Gas must leave a plasma asher's chamber evenly on all sides, although the pump draws through a single 22.2 mm bore in the middle of the back wall; this part is the false back that spreads the flow. The chamber is 229 mm square inside, but everything enters through a mouth 207 mm square. Just behind the mouth, low on the live conductor's side, a gas elbow reaches in from the wall to 78 mm from the chamber's axis. Measured across and up from the chamber's axis, four grounded supports with M4 threads end 56.6 mm in front of the back wall at (62, -84), (62, 92), (-32, 0) and (32, 0), a ceramic bush with a 24.6 mm spigot round a live conductor passes at (-62, -84) and a 12.7 mm ceramic pillar at (-62, 92), live shelf tongues end 10.2 mm in front of the supports, oxygen plasma reaches the part, and 150 a year are needed.

A flat plate 203 mm square passes the 207 mm mouth with 2 mm to spare on each side. The gas elbow bars its straight way, so it goes in turned 40° about the vertical: it is then 156 mm wide, and has 181 mm between the elbow and the mouth's far edge. Behind the elbow it is turned square. In the chamber it leaves a gap of 13 mm all round. That gap has an area of 229² - 203² = 11,200 mm², against 387 mm² in the pump's bore. The bore therefore throttles the flow and the gap does not. What evens the flow is the space behind the plate: at 56.6 mm it is over four times as deep as the gap is wide, and the bore lies in its middle. The pressure is thus nearly the same behind every edge, and gas leaves on every side alike.

I cut it from 1.2 mm stainless 304, which needs no coating in oxygen plasma. It is passivated and cleaned. Without folds it stays 9 mm behind the live tongues.

Four 4.5 mm holes match the grounded supports. A 25 mm hole takes the bush's spigot with 0.4 mm of play, so ceramic fills the space between the live conductor and the plate. The ceramic pillar has a 13.5 mm hole, only 2.75 mm from the upper edge. The corners have a radius of 6 mm.

The model, in FreeCAD:

```python
"""Baffle. The origin lies on the chamber's axis, in the plate's front face; y points to the mouth and z up."""

import FreeCAD as App
import Part
from FreeCAD import Vector

SHEET = 1.2  # stainless 304
CLEAR = {2.5: 2.9, 3: 3.4, 3.5: 3.9, 4: 4.5, 5: 5.5, 6: 6.6}
CERAMIC_D = 12.7
BAR_X = 62
BAR_LOW, BAR_HIGH = -84, 92
BAFFLE_W = 203
BAFFLE_R = 6
BAFFLE_SCREWS = [(s * 32, 0) for s in (-1, 1)]
POWER_ENDS, GROUND_ENDS = ([(s * BAR_X, z) for z in (BAR_LOW, BAR_HIGH)] for s in (-1, 1))
BUSH_HOLE = 25
PY = Vector(0, 1, 0)


def holes(a, b, d, spots):
    return [Part.makeCylinder(d / 2, b - a, Vector(x, a, z), PY) for x, z in spots]


plate = (-SHEET, 0)
baffle = Part.makeBox(BAFFLE_W, SHEET, BAFFLE_W, Vector(-BAFFLE_W / 2, -SHEET, -BAFFLE_W / 2))
corners = [e for e in baffle.Edges if abs(e.Length - SHEET) < 1e-6]
baffle = baffle.makeFillet(BAFFLE_R, corners)
baffle = baffle.cut(
    holes(*plate, CLEAR[4], GROUND_ENDS + BAFFLE_SCREWS)
    + holes(*plate, BUSH_HOLE, POWER_ENDS[:1])
    + holes(*plate, CERAMIC_D + 0.8, POWER_ENDS[1:])
)

result = baffle
Part.show(result)
```
